The housing of a welding gun is split down the middle, and two screws are sunk in its back. Spatter and grit must be kept off that seam and those screws where the back curves over into the crown.

What the part meets, with heights taken from the line where the flat back runs into the crown:

- The housing is 63 mm wide; its crown has a radius of 61.5 mm.
- Two M6 threads in the flat back, 19 mm below the line and 23 mm either side of the seam, 11 mm deep.
- Sunk screws in 11 mm counterbores, 2 mm below the line and 7 mm either side of the seam.
- Another part's flange begins 43 mm below the line.
- Cover at least the first 45° of the crown.

It carries no load, but must come off with a hand tool. Yearly need: 200.

This is a shield that follows a flat and an arc, so one strip of sheet does it. I take 5052-H32 aluminium, 3.04 mm thick, which rolls cold without trouble at a radius some twenty times its thickness and resists damp.

The strip is laser cut with its two holes and then rolled to 61.5 mm inside, so that it lies on the crown. It wraps 50°, a little past the 45° asked for, and runs 39 mm down the flat back. That stops about 4 mm short of the neighbouring flange. At 58 mm it is 2.5 mm narrower than the housing on each side, so its edges don't stand proud.

Both screws sit in the flat part, where their heads bear squarely. Their 6.6 mm holes give M6 screws room for the scatter of rolling. The sunk screws need no holes: the cover simply lies over them.

The model, in CadQuery:

```python
"""Rear cover. Rolled about the crown's centre, which is its origin."""

import math
import cadquery as cq


CROWN = (39, 37)
CROWN_R = 61.5
COVER_T, COVER_HALF, COVER_LOW, COVER_WRAP, COVER_SCREW = 3.04, 29, -2, 50, (23, 18)


def polar(r, a):
    return r * math.cos(math.radians(a)), r * math.sin(math.radians(a))


outer, low = CROWN_R + COVER_T, COVER_LOW - CROWN[1]
screw_z = COVER_SCREW[1] - CROWN[1]

part = (
    cq.Workplane("XZ")
    .moveTo(CROWN_R, low)
    .lineTo(outer, low)
    .lineTo(outer, 0)
    .threePointArc(polar(outer, COVER_WRAP / 2), polar(outer, COVER_WRAP))
    .lineTo(*polar(CROWN_R, COVER_WRAP))
    .threePointArc(polar(CROWN_R, COVER_WRAP / 2), (CROWN_R, 0))
    .close()
    .extrude(COVER_HALF, both=True)
)

# screws
part = (
    part.copyWorkplane(cq.Workplane("YZ", origin=(outer, 0, 0)))
    .pushPoints([(-COVER_SCREW[0], screw_z), (COVER_SCREW[0], screw_z)])
    .hole(6.6)
)

result = part
```
